- Job: the earthed outer skin of a 15 kV rubber elbow plug. It also carries the steel pulling eye.
- Datum: probe axis X and cable axis Z cross at 0; the bushing lies towards −X.
- Insulation inside: radius 28.5 mm from x = −110 to −25; leg radius 22 down to z = −79, then narrowing to the cable at z = −168. It is injected through this part.
- Eye: saddle foot at radius 29 to 31.5 about Z, 38 × 26 mm; ring 11 mm thick, reaching x = 51. Pull 2.22 kN.
- Stacking face: x = 56.
- Cable: 18 mm insulation; 19 mm screen below z = −172.5.
- Test point at z = −56, facing +X: 30 mm rubber boss with a 34 mm bead that holds the cap; earthing cap of 33 mm bore seated at x = 25.
- Earth lead: M4 screw on a 6 × 16 mm metal spacer.
- Used under water; 50,000 a year. Our tools do not fill feather edges.

The skin must conduct, stretch and bond to steel, so it is carbon-black-filled EPDM injected over the primed eye. The head and the straight part of the leg are about 2.5 mm thick, thin enough to stretch off the cores.

The inner cone continues the cable's screen. It turns onto the bore at 29° over its last 4.5 mm, because a gentler end would leave the insulation inside it a feather edge. The bore is moulded 16 mm for the insulation and 17 mm for the screen, so it grips both.

A fin 16 mm wide covers each side of the eye by 2.5 mm and ends at the stacking face. Round the hook hole, up to 1.5 mm of steel stays bare so that the mould can shut on it.

The test point's collar is 35 mm, 2 mm over the cap's bore, for a firm earth contact. The earth boss has a 5.4 mm hole that grips the spacer. It is 18 mm long and is squeezed to 16, so the screw clamps metal. A 13 mm port lets the insulation in. Left open, it would be a 13 mm hole in the earthed screen. So the insulation's plug stays in it, ending 2.5 mm below the rim, and flexible conducting paint covers the plug's end and the port's wall above it. That wall is first cleaned of flash and mould release, which would cut the paint off from earth. This adds a painting step to every elbow.

CAD program (FreeCAD, mm):

```python
"""Shield."""

import math

import FreeCAD as App
import Part
from FreeCAD import Vector

STACK_S3 = 86
STACK_S6 = 30
FLOOR_X = -STACK_S6
WALL = 2.5  # thin enough to stretch off its cores
SHIELD_X, KNEE_X, BACK_X = -110, -25, 32
HEAD_R, BACK_R, KNEE_BLEND, CROTCH_BLEND = 31, 23.5, 150, 5
LEG_R, CONE_R, TAIL_R = 24.5, 21, 12.5
RIB_R, RIB_WIDTH = 26.5, 3
RIB_Z, TAIL_Z, ENTRANCE_Z = -102, -168, -183
PAD_Z, PAD_LENGTH, PAD_RISE = -78, 23, 0.7
PAD_WIDTH = 16
PORT_ANGLE, PORT_TOP, PORT_R, PORT_BORE_R, PORT_LIP_R, PORT_LIP = 26, 37.5, 9, 6.5, 10.5, 2.5
FIN_X, FIN_HALF, FIN_BEVEL_X, FIN_END_HALF = FLOOR_X + STACK_S3, 20, 45.5, 11.5
FIN_WIDTH, FIN_ROOT, GRIP_ROUND = 16, 1.5, 2
TAB_TOP, TAB_FOOT = (19, -106), (21.5, -150)
TAB_WIDTH, EARTH_BOSS_D, EARTH_BOSS_WIDTH = 8, 9, 18
TAB_HOLE = 5.4  # as moulded: the tab grips the sleeve all round
EARTH_Z = -144.5
EARTH_X = 18.5
BORE_R, ENTRANCE_R, ENTRANCE_LEAD = 8, 8.5, 1  # as moulded: both stretch over the cable
STRESS_CONE_Z, STRESS_CONE_R = -79, 10.5
RUN_OUT, RUN_OUT_BLEND = 4.5, 15  # the stress cone curves down onto the bore, steeply enough for its edge to fill
HEEL_FROM, HEEL_TO, HEEL_X, HEEL_R = (12, 23.5), 20, 27.5, 18.5
EYE_X, EYE_END_X, EYE_HALF, EYE_CORNER, EYE_NOTCH = 29, 51, 13, 11.5, 3.5
HOOK_X, HOOK_END_X, HOOK_HALF, HOOK_CORNER = 32.5, 48, 9.5, 9
EYE_WIDTH, EYE_LAND = 11, 1.5  # the mould fills the hook hole and shuts on a bare land round it
FOOT, FOOT_HALF, FOOT_CORNER, FOOT_ROOT = 2.5, 19, 5, 0.8  # a saddle, buried and bonded in the shield's back, spreads pull and twist
FOOT_HOLE, FOOT_HOLE_PITCH = 5, (26, 11)  # the rubber rivets itself through four holes
TEST_Z, SEAT_X, COLLAR_X = -56, 25, 27
COLLAR_R = 17.5  # larger than the bead that spreads the cap's skirt, so that the skirt stays earthed on it
BOSS_R = 15
CAP_R = 21
EDGE = 0.5
SCREEN_Z = -172.5
X_AXIS, Y_AXIS, Z_AXIS = Vector(1, 0, 0), Vector(0, 1, 0), Vector(0, 0, 1)
PORT = App.Placement(Vector(), App.Rotation(Y_AXIS, PORT_ANGLE))
TEST_POINT = Vector(0, 0, TEST_Z)


def outline(*corners):
    """A face in the plane of symmetry through corners (x, z); a third number rounds that corner."""
    points = [Vector(corner[0], 0, corner[1]) for corner in corners]
    starts, ends, arcs = [], [], []
    for i, corner in enumerate(corners):
        point = points[i]
        if len(corner) < 3:
            starts.append(point)
            ends.append(point)
            arcs.append(None)
            continue
        radius = corner[2]
        before = (points[i - 1] - point).normalize()
        after = (points[(i + 1) % len(points)] - point).normalize()
        half_angle = before.getAngle(after) / 2
        reach = radius / math.tan(half_angle)
        middle = point + (before + after).normalize() * (radius / math.sin(half_angle) - radius)
        starts.append(point + before * reach)
        ends.append(point + after * reach)
        arcs.append(Part.Arc(starts[i], middle, ends[i]).toShape())
    edges = []
    for i, arc in enumerate(arcs):
        if arc:
            edges.append(arc)
        edges.append(Part.LineSegment(ends[i], starts[(i + 1) % len(starts)]).toShape())
    return Part.Face(Part.Wire(edges))


def turned(axis, *corners):
    return outline(*corners).revolve(Vector(), axis, 360)


def plate(face, half):
    """An outline thickened by half to each side of the plane of symmetry."""
    return face.translated(Vector(0, -half, 0)).extrude(Vector(0, 2 * half, 0))


def elbow(head, leg, blend):
    """A head about X and a leg about Z, blended where they meet."""
    body = head.fuse(leg)
    crotch = [e for e in body.Edges if e.BoundBox.ZMax < 0 and e.BoundBox.ZMin > -HEAD_R - blend]
    return body.makeFillet(blend, crotch)


def saddle(inner_r, outer_r, half):
    """Half a tube about the cable's axis, behind the head."""
    base = Vector(0, 0, -half)
    outer = Part.makeCylinder(outer_r, 2 * half, base, Z_AXIS, 180)
    inner = Part.makeCylinder(inner_r, 2 * half, base, Z_AXIS)
    return outer.cut(inner).rotated(Vector(), Z_AXIS, -90)


def shield_room():
    """What the shield encloses: head, leg and stress cone. The heel is curved to lie under the eye's foot."""
    head_r, leg_r = HEAD_R - WALL, LEG_R - WALL
    head = turned(X_AXIS, (SHIELD_X, 0), (SHIELD_X, head_r), (KNEE_X, head_r, KNEE_BLEND), (*HEEL_FROM, 10),
                  (HEEL_TO, HEEL_R, 8), (BACK_X, HEEL_R), (BACK_X, 0))
    leg = turned(Z_AXIS, (0, 0), (leg_r, 0), (leg_r, STRESS_CONE_Z, 60), (STRESS_CONE_R, TAIL_Z + RUN_OUT, RUN_OUT_BLEND),
                 (BORE_R, TAIL_Z), (0, TAIL_Z))
    return elbow(head, leg, CROTCH_BLEND).cut(saddle(HEEL_X, FIN_X, BACK_R))


def hook_hole(land=0):
    """The D that the hot stick's hook goes through."""
    x0, x1, half = max(HOOK_X - land, BACK_X), HOOK_END_X + land, HOOK_HALF + land
    return outline((x0, -half, 1 + land), (x1, -half, HOOK_CORNER + land), (x1, half, HOOK_CORNER + land), (x0, half, 1 + land))


def make_pulling_eye():
    foot = Part.makeBox(HOOK_X, 2 * FOOT_HALF, 2 * EYE_HALF, Vector(0, -FOOT_HALF, -EYE_HALF))
    foot = foot.makeFillet(FOOT_CORNER, [e for e in foot.Edges if e.BoundBox.XLength > 1])
    for y in (-FOOT_HOLE_PITCH[0] / 2, FOOT_HOLE_PITCH[0] / 2):
        for z in (-FOOT_HOLE_PITCH[1] / 2, FOOT_HOLE_PITCH[1] / 2):
            foot = foot.cut(Part.makeCylinder(FOOT_HOLE / 2, HOOK_X, Vector(0, y, z), X_AXIS))
    foot = foot.common(saddle(EYE_X, EYE_X + FOOT, BACK_R))
    blade = plate(outline((EYE_X + EDGE, -EYE_HALF), (EYE_END_X, -EYE_HALF, EYE_CORNER),
                          (EYE_END_X, EYE_HALF, EYE_CORNER), (EYE_X + EDGE, EYE_HALF)), EYE_WIDTH / 2)
    eye = foot.fuse(blade).removeSplitter()
    root = [e for e in eye.Edges
            if e.CenterOfMass.x < HOOK_X and abs(abs(e.CenterOfMass.y) - EYE_WIDTH / 2) < 0.01]
    eye = eye.makeFillet(FOOT_ROOT, root)
    eye = eye.cut(plate(hook_hole(), EYE_WIDTH))
    # the rubber keys into this notch
    return eye.cut(Part.makeSphere(EYE_NOTCH / 2, Vector(EYE_X, 0, 0), X_AXIS))


def shield_body():
    """The outside of the shield."""
    head = turned(X_AXIS, (SHIELD_X, 0), (SHIELD_X, HEAD_R), (KNEE_X, HEAD_R, KNEE_BLEND), (BACK_X, BACK_R, EDGE), (BACK_X, 0))
    leg = turned(Z_AXIS, (0, 0), (LEG_R, 0), (LEG_R, RIB_Z + RIB_WIDTH), (RIB_R, RIB_Z + RIB_WIDTH, 1.2), (RIB_R, RIB_Z, 1.2),
                 (CONE_R, RIB_Z, 1), (TAIL_R, TAIL_Z), (TAIL_R, ENTRANCE_Z, EDGE), (0, ENTRANCE_Z))
    body = elbow(head, leg, CROTCH_BLEND)
    # Fin round the pulling eye
    fin = plate(outline((HEEL_X, -FIN_HALF), (FIN_BEVEL_X, -FIN_HALF, 3), (FIN_X, -FIN_END_HALF, 4), (FIN_X, FIN_END_HALF, 4),
                        (FIN_BEVEL_X, FIN_HALF, 3), (HEEL_X, FIN_HALF)), FIN_WIDTH / 2)
    body = body.fuse(fin)
    grip = [e for e in body.Edges if e.CenterOfMass.x > BACK_X + 1 and abs(e.CenterOfMass.y) > 1]
    body = body.makeFillet(GRIP_ROUND, grip)
    root = [e for e in body.Edges
            if abs(e.CenterOfMass.x - BACK_X) < 0.01 and e.BoundBox.XLength < 0.1 and e.Length < 2 * FIN_HALF + 1]
    body = body.makeFillet(FIN_ROOT, root)
    # Fill port for the insulation: conducting paint over the plug left in it, and up its wall, closes the screen
    lip = PORT_TOP - PORT_LIP
    port = turned(Z_AXIS, (0, 0), (PORT_R, 0), (PORT_R, lip), (PORT_LIP_R, lip, 1), (PORT_LIP_R, PORT_TOP, 1), (0, PORT_TOP))
    body = body.fuse(port.transformed(PORT.toMatrix()))
    # Seat and collar that earth the test point cap
    seat = turned(X_AXIS, (0, 0), (0, CAP_R), (SEAT_X, CAP_R), (SEAT_X, COLLAR_R), (COLLAR_X, COLLAR_R, EDGE), (COLLAR_X, 0))
    body = body.fuse(seat.translated(TEST_POINT))
    # Pad for the rating marks
    pad_foot = PAD_Z - PAD_LENGTH / 2
    pad = Part.makeCylinder(LEG_R + PAD_RISE, PAD_LENGTH, Vector(0, 0, pad_foot))
    pad = pad.common(Part.makeBox(2 * LEG_R, PAD_WIDTH, PAD_LENGTH, Vector(-2 * LEG_R, -PAD_WIDTH / 2, pad_foot)))
    body = body.fuse(pad)
    # Earth tab
    body = body.fuse(plate(outline((0, TAB_TOP[1]), TAB_TOP, (*TAB_FOOT, 2), (0, TAB_FOOT[1])), TAB_WIDTH / 2))
    earth = Vector(EARTH_X, -EARTH_BOSS_WIDTH / 2, EARTH_Z)
    body = body.fuse(Part.makeCylinder(EARTH_BOSS_D / 2, EARTH_BOSS_WIDTH, earth, Y_AXIS))
    return body.cut(Part.makeCylinder(TAB_HOLE / 2, EARTH_BOSS_WIDTH, earth, Y_AXIS))


def cable_entrance():
    """The conducting bore grips the cable's insulation and its screen alike, and covers the screen's cut edge."""
    return turned(Z_AXIS, (0, TAIL_Z), (BORE_R, TAIL_Z), (BORE_R, SCREEN_Z + ENTRANCE_LEAD), (ENTRANCE_R, SCREEN_Z),
                  (ENTRANCE_R, ENTRANCE_Z + 2 * ENTRANCE_LEAD), (ENTRANCE_R + ENTRANCE_LEAD, ENTRANCE_Z), (0, ENTRANCE_Z))


shield = shield_body()
shield = shield.cut(shield_room())
shield = shield.cut(plate(hook_hole(EYE_LAND), FIN_WIDTH))
shield = shield.cut(make_pulling_eye())
shield = shield.cut(cable_entrance())
shield = shield.cut(Part.makeCylinder(PORT_BORE_R, PORT_TOP).transformed(PORT.toMatrix()))
shield = shield.cut(Part.makeCylinder(BOSS_R, COLLAR_X, TEST_POINT, X_AXIS))

result = shield.removeSplitter()
Part.show(result)
```
